- Job: one of two equal horizontal plates, above and below the axis of a crawler's front wheel, that hold the wheel's guides out ahead of the track beam.
- Datum: the beam's flat front face and the track's centre line. The plate's near face lies 117 mm from the wheel's axis.
- Wheel: 466 mm diameter over a width of 132, with a middle rib of 484 diameter and 50 wide. Its axis moves between 291 and 451 mm ahead of the datum.
- Slide blocks carry the wheel and reach 50 mm ahead of its axis. They need guiding over their whole travel.
- Two upright side walls, 6 mm thick with outer faces 165 mm from the centre line, join both plates.
- On each side an upright web, 3 mm thick with its inner face 117 mm from the centre line, is welded between the guide and the plate over the plate's whole length.
- Load: 37 kN sideways at the wheel's axis, shared by the two plates.
- Mud and stones. 800 a year.

The wheel has to pass through the plate, so the plate becomes a fork. I cut both prongs and their bridge from one piece of 12 mm S355 by laser, so no weld crosses the root, where the prongs bend most.

The notch is 148 mm wide and starts 57 mm from the beam, with 50 mm corner radii. With the wheel fully back, its tread still clears those corners by about 4.5 mm.

Each prong is 96 mm wide at the root. With the wheel fully forward, 18.5 kN acts 344 mm ahead of the end of the corner radius. That gives 18,500 × 344 / (12 × 96² / 6) = 345 MPa, just under yield, before the side walls help. Toward the tips the moment falls, so the prongs taper to 58 mm, which still leaves 5 mm inside each web for its weld.

The length of 505 mm covers the blocks' foremost reach of 501. A width of 340 mm leaves a 5 mm ledge outside each wall for a fillet weld.

The model, in OpenSCAD:

```openscad
// Fork plate. Top or bottom of the idler's fork, y toward the front.

$fn = 96;

FORK_T = 12;
FORK_HALF = 170;
FORK_IN = 74;
FORK_TIP_IN = 112;
FORK_ROOT = 57;
FORK_R = 50;
NOSE_L = 505;

eps = 0.01;

module notch() {
    // rounded root
    hull()
        for (s = [-1, 1])
            translate([s * (FORK_IN - FORK_R), FORK_ROOT + FORK_R])
                circle(r = FORK_R);

    // straight sides, then flared to the tips
    side = [
        [FORK_IN, FORK_ROOT + FORK_R],
        [FORK_IN, FORK_ROOT + 2 * FORK_R],
        [FORK_TIP_IN, NOSE_L],
        [FORK_TIP_IN, NOSE_L + eps]
    ];
    polygon(concat(side, [for (i = [len(side) - 1 : -1 : 0]) [-side[i][0], side[i][1]]]));
}

module plate() {
    linear_extrude(height = FORK_T, center = true)
        difference() {
            translate([-FORK_HALF, 0])
                square([2 * FORK_HALF, NOSE_L]);
            notch();
        }
}

plate();
```
